- Drives the nut that raises and lowers a drone's landing leg.
- Datum: front face of the rear thrust plate, on the axis; s runs away from the motor. This plate too has a 4.03 bore.
- Motor shaft: 3 mm with a 0.5 flat, ending at s = 8.1.
- Thrust ball bearing 4 x 9 x 4, from s = 10.2 to 14.2, against a front plate with a 4.03 bore that ends at s = 16.1.
- Nut: an 8 mm brass barrel, threaded M4 across. Its middle travels from s = 27.1 to 45.4, and 0.5 further at each end.
- Nothing may pass s = 52.
- Lifting pushes the part away from the motor with about 65 N; a hard landing pushes it back with up to 270 N.
- 250 rpm; 0.04 N m, 0.11 at the current limit. It must not run back when unpowered.
- Greased, outdoors. 2,000 a year.

Thrust face, bearing seat and thread must run true to one another, so they are turned in one chucking from 303 stainless, which resists damp and runs well in a brass nut.

The head is 9 mm across and 10 long. Its front face presses on the thrust bearing when the leg lifts. Its back face meets the rear plate on landing: 270 N on about 51 mm², or 5 MPa. A 3 mm bore, 8.5 deep, is added from the other end for the motor's shaft, and an M2.5 set screw bears on the flat.

A plain journal of 3.95 mm, 7.9 long, runs through bearing and front plate, so no thread touches either. The M4 thread fills the remaining 32 mm, enough to keep the whole nut engaged at both ends of its travel.

At the thread's core 270 N makes about 35 MPa. The lead angle is only 3.6°, so greased friction of 0.1 is enough to hold the leg with the motor off.

The model, in CadQuery:

```python
"""Lead screw. Its origin is the middle of the head's back face, at s = 0.2, and z runs the same way as s.

SCREW_END and BAY_FRONT are measured from the leg's pivot, at s = 35.1.
"""

import cadquery as cq

PLAY = 0.05  # off the shaft of a running fit
SCREW_D = 4
SCREW_END = 15
MOTOR_SHAFT_D = 3
THRUST_T = 1.9
RACE_H = 4
HEAD_D, HEAD_L, HEAD_BORE, SET_SCREW_AT = 9, 10, 8.5, 3.5
BAY_FRONT = -19
RACE_X = BAY_FRONT - THRUST_T - RACE_H
HEAD_BACK = RACE_X - HEAD_L


def lathe(points):
    """A solid of revolution about z, from its (radius, z) outline."""
    return cq.Workplane("XZ").polyline(points).close().revolve(360, (0, 0), (0, 1))


def drilled(d, depth):
    """The room that a twist drill leaves below z = 0."""
    return lathe([(0, 0), (d / 2, 0), (d / 2, -depth), (0, -depth - 0.3 * d)])


SCREW_L = SCREW_END - HEAD_BACK
SCREW_JOURNAL = RACE_H + THRUST_T + 2

journal = (SCREW_D - PLAY) / 2
screw = lathe([(0, 0), (HEAD_D / 2, 0), (HEAD_D / 2, HEAD_L), (journal, HEAD_L), (journal, HEAD_L + SCREW_JOURNAL), (SCREW_D / 2, HEAD_L + SCREW_JOURNAL),
               (SCREW_D / 2, SCREW_L - 0.5), (SCREW_D / 2 - 0.5, SCREW_L), (0, SCREW_L)])
screw = screw.cut(drilled(MOTOR_SHAFT_D, HEAD_BORE).rotate((0, 0, 0), (1, 0, 0), 180))
screw = screw.cut(cq.Workplane("XZ", origin=(0, 0, SET_SCREW_AT)).circle(1.25).extrude(-HEAD_D))

result = screw
```
